Between a robot's tool flange and its gripper mount goes an adapter, one for each of 2,000 robots a year. Datum: flange axis and flange face, + toward the tool, mm.

The flange is 75 across, bored 50 for hoses, with eight M4 threads on a 63 circle, the first at 22.5°, and a 4 mm dowel on the same circle at 0°. A fixed ring, 105 across, ends 3 behind the flange's face. A 5 mm gauge key must be able to line the adapter up with that ring at 0°. On the tool side the mount is held by four M6 screws at ±30/±28 and located by two sleeves, 10 across and 6 long, that sit half in each part round two opposite screws. The load is 20 kg, with up to 40 N m across the axis. Coolant mist.

The M6 screws stand 41 mm from the axis, outside the 75 mm flange, so the adapter has to be wider than what it sits on. I make it a disc of 104 mm, turned from 6061-T6 and anodised against the coolant.

It is 18 mm thick over the flange. A rim reaches 2.5 mm back round the flange, centring the disc on its 75 mm edge and stopping 0.5 mm short of the fixed ring. The rim also adds depth behind the M6 threads, which are 15 mm deep and stay blind.

The 50 mm bore carries on the hose passage. Eight M4 heads are sunk 5 mm, so the mount lies flat over them. The dowel hole at 0° fixes the angle. Two 10 mm seats, 3.1 mm deep, take half of each sleeve. A notch 5 mm wide in the rim at 0° takes the gauge key.

The part in CadQuery (millimetres):

```python
"""Tool adapter."""

import math
import cadquery as cq

ZERO_KEY = 5
PITCH = {6: 1}
CLEARANCE = {4: 4.5}
COUNTERBORE = {4: 7.5}
LEAD_IN = 0.5
PILOT_PLAY = 0.02
CENTRING = (10, 6)
PASSAGE, FLANGE_D, FLANGE_DOWEL = 50, 75, [(31.5, 0)]  # tool face: 75 pilot, 50 bore, eight M4 and a 4 mm dowel on a 63 circle
ADAPTER_THICK = 18
RISER_BOLTS = [(-30, 28), (30, 28), (30, -28), (-30, -28)]

TOP = cq.Plane(origin=(0, 0, ADAPTER_THICK), xDir=(1, 0, 0), normal=(0, 0, 1))
TOOL_FACE = cq.Plane(origin=(0, 0, 0), xDir=(1, 0, 0), normal=(0, 0, -1))


def spun(profile):
    """A body of revolution from corners (radius, height)."""
    return cq.Workplane("XZ").polyline(profile).close().revolve(360, (0, 0), (0, 1))


def sink(body, plane, points, profile):
    """Cuts a round form into a face at each point. The plane's normal points out of the face."""
    form = spun(profile).val()
    forms = cq.Workplane(plane).pushPoints(points).eachpoint(lambda loc: form.moved(loc), useLocalCoordinates=True)
    return body.cut(forms)


def drilled(d, depth, drill_d, drill_depth):
    """The profile of a tapped or reamed hole, with the drilled hole below it."""
    tip = drill_d / 2 * math.tan(math.radians(20))
    return [
        (0, 0),
        (d / 2, 0),
        (d / 2, -depth),
        (drill_d / 2, -depth),
        (drill_d / 2, -drill_depth),
        (0, -drill_depth - tip),
    ]


def seat(d, depth):
    """The profile of an H7 bore with its lead-in, for a bearing, seal or pilot."""
    return [(0, 0), (d / 2 + LEAD_IN, 0), (d / 2, -LEAD_IN), (d / 2, -depth), (0, -depth)]


# turned body, with every edge broken
outer, pilot, passage = 104 / 2, (FLANGE_D + PILOT_PLAY) / 2, PASSAGE / 2
adapter = spun([
    (outer - LEAD_IN, -2.5),
    (outer, -2.5 + LEAD_IN),
    (outer, ADAPTER_THICK - LEAD_IN),
    (outer - LEAD_IN, ADAPTER_THICK),
    (passage + LEAD_IN, ADAPTER_THICK),
    (passage, ADAPTER_THICK - LEAD_IN),
    (passage, LEAD_IN),
    (passage + LEAD_IN, 0),
    (pilot, 0),
    (pilot, -2.5 + LEAD_IN),
    (pilot + LEAD_IN, -2.5),
])

# flange screws
adapter = (
    adapter.faces(">Z")
    .workplane(origin=(0, 0, ADAPTER_THICK))
    .polarArray(63 / 2, 22.5, 360, 8)
    .cboreHole(CLEARANCE[4], COUNTERBORE[4], 5)
)

# riser threads, two of them with seats for the sleeves that locate the joint
adapter = sink(adapter, TOP, RISER_BOLTS, drilled(6, 15, 6 - PITCH[6], 15 + 2 * PITCH[6]))
adapter = sink(adapter, TOP, RISER_BOLTS[::2], seat(CENTRING[0], CENTRING[1] / 2 + 0.1))

# flange dowel
adapter = sink(adapter, TOOL_FACE, FLANGE_DOWEL, drilled(4.02, 7, 4.02 - 0.2, 7 + 1))

# notch for the gauge key, out through the rim
notch = (
    cq.Workplane("XY", origin=(47.5 + 20 / 2, 0, -2.5))
    .rect(20, ZERO_KEY)
    .extrude(4)
    .edges("|Z")
    .fillet(2.2)
)
adapter = adapter.cut(notch)

result = adapter
```
